- Carries a pupil's controller and extra boards on top of a small robot: 0.4 kg, possibly at the edge.
- Datum: plate centre, x across, y aft.
- Stands on four posts, 4.7 mm across flats, at x = ±15, y = -41.5 and 48. M3 screws with 7 mm collars hold it from above.
- Wheel tops lie 12 mm below the plate.
- A switch lever below reaches (38, 56) and should stay under the rim.
- A cable plug 14 mm long must pass near the middle.
- Boards up to 75 x 55 mm, with M3 holes in many patterns. The patterns change yearly, and no new tool may be needed.
- Must stay within 80 mm of its centre.
- Dry rooms; 20,000 a year.

Boards of unknown pattern call for slots rather than fixed holes, and yearly changes call for a process without tools. So this is 3 mm acrylic, cut by laser. The lever's corner lies 67.7 mm from the centre, and a 140 mm disc covers it.

Six slots on each side, 3.5 mm wide, take M3 screws at any distance along them. Two more cross the front, and two short ones lie at the rear. A 20 mm centre hole passes the plug.

Fore and aft, a cross slot lies on each line of posts. It is interrupted for 7.4 mm at every post, so the 7 mm collar bears all round and a round 3.2 mm hole locates the deck. A continuous slot would let the deck slide sideways.

4 N at the side rim, 55 mm from the posts, gives 220 N mm. Over an assumed 60 mm of sheet (90 mm³) that is 2.4 MPa.

CAD program (CadQuery, mm):

```python
"""Upper deck."""

import cadquery as cq

SIDES = (-1, 1)  # left, right
M3_CLOSE = 3.2
M3_CLEAR = 3.4
M3_WIDE = 3.6
DECK_SCREW_FLANGE = 7
CASTOR_PITCH_X, CASTOR_PITCH_Y = 30, 23.5
FRONT_CASTOR_Y = -48.25
REAR_CASTOR_Y = 41.25
DECK_D = 140
SHEET = 3
POST_HOLE_X, POST_HOLE_Y, POST_HOLE_D = 34, 41, 4
UPPER_Y, CENTRE_HOLE_D, SLOT_W = 5, 20, 3.5
SIDE_SLOT_END, CROSS_SLOT_L = 60, 45
BRIDGE_L = DECK_SCREW_FLANGE + 0.4  # the cross slots are bridged under the screws, which sit in round holes
SIDE_SLOTS = [(-25, 21, 21), (-15, 31, 21), (-0.5, 21, 21), (10, 21, 21), (20, 15, 15)]  # y, then where the left and the right one begin
LAST_SLOT_Y, LAST_SLOT_LEFT, LAST_SLOT_RIGHT, LAST_SLOT_END = 34, 31.5, 19.5, 54
NOSE_SLOTS_Y = (-63, -56.5)
TAIL_SLOT_X, TAIL_SLOT_Y, TAIL_SLOT_L = 16.5, 62.5, 9.5
CORNER_HOLE_Y = -55
CONTROLLER_HOLES = [(-17.5, -20), (-22.5, -17), (-26, 32), (-21, 34.5), (20.5, -20), (26, 27)]
FRONT_ROW, REAR_ROW = FRONT_CASTOR_Y + CASTOR_PITCH_Y / 2, REAR_CASTOR_Y + CASTOR_PITCH_Y / 2


def mirrored(points):
    return [(side * x, y) for x, y in points for side in SIDES]


slots = [(y, side * start, side * SIDE_SLOT_END) for y, *starts in SIDE_SLOTS for side, start in zip(SIDES, starts)]
slots += [(LAST_SLOT_Y, -LAST_SLOT_LEFT, -LAST_SLOT_END), (LAST_SLOT_Y, LAST_SLOT_RIGHT, LAST_SLOT_END)]
slot_end = (CROSS_SLOT_L - CASTOR_PITCH_X - BRIDGE_L) / 2

deck = cq.Workplane("XY").circle(DECK_D / 2).circle(CENTRE_HOLE_D / 2).extrude(SHEET)
for y, start, end in slots:
    deck = deck.pushPoints([((start + end) / 2, y)]).slot2D(abs(end - start), SLOT_W).cutBlind(SHEET)
deck = deck.pushPoints([(0, y) for y in NOSE_SLOTS_Y]).slot2D(CROSS_SLOT_L, SLOT_W).cutBlind(SHEET)
for y in (FRONT_ROW - UPPER_Y, REAR_ROW - UPPER_Y):  # cross slots, with the holes for the standoffs
    deck = (
        deck.pushPoints([(0, y)])
        .slot2D(CASTOR_PITCH_X - BRIDGE_L, SLOT_W)
        .cutBlind(SHEET)
        .pushPoints(mirrored([((CROSS_SLOT_L - slot_end) / 2, y)]))
        .slot2D(slot_end, SLOT_W)
        .cutBlind(SHEET)
        .pushPoints(mirrored([(CASTOR_PITCH_X / 2, y)]))
        .circle(M3_CLOSE / 2)
        .cutBlind(SHEET)
    )
deck = (
    deck.pushPoints(mirrored([(TAIL_SLOT_X, TAIL_SLOT_Y)]))
    .slot2D(TAIL_SLOT_L, SLOT_W)
    .cutBlind(SHEET)
    .rarray(2 * POST_HOLE_X, 2 * POST_HOLE_Y, 2, 2)
    .circle(M3_WIDE / 2)
    .cutBlind(SHEET)
    .pushPoints(mirrored([(POST_HOLE_X, CORNER_HOLE_Y)]))
    .circle(POST_HOLE_D / 2)
    .cutBlind(SHEET)
    .pushPoints(CONTROLLER_HOLES)
    .circle(M3_CLEAR / 2)
    .cutBlind(SHEET)
)

result = deck
```
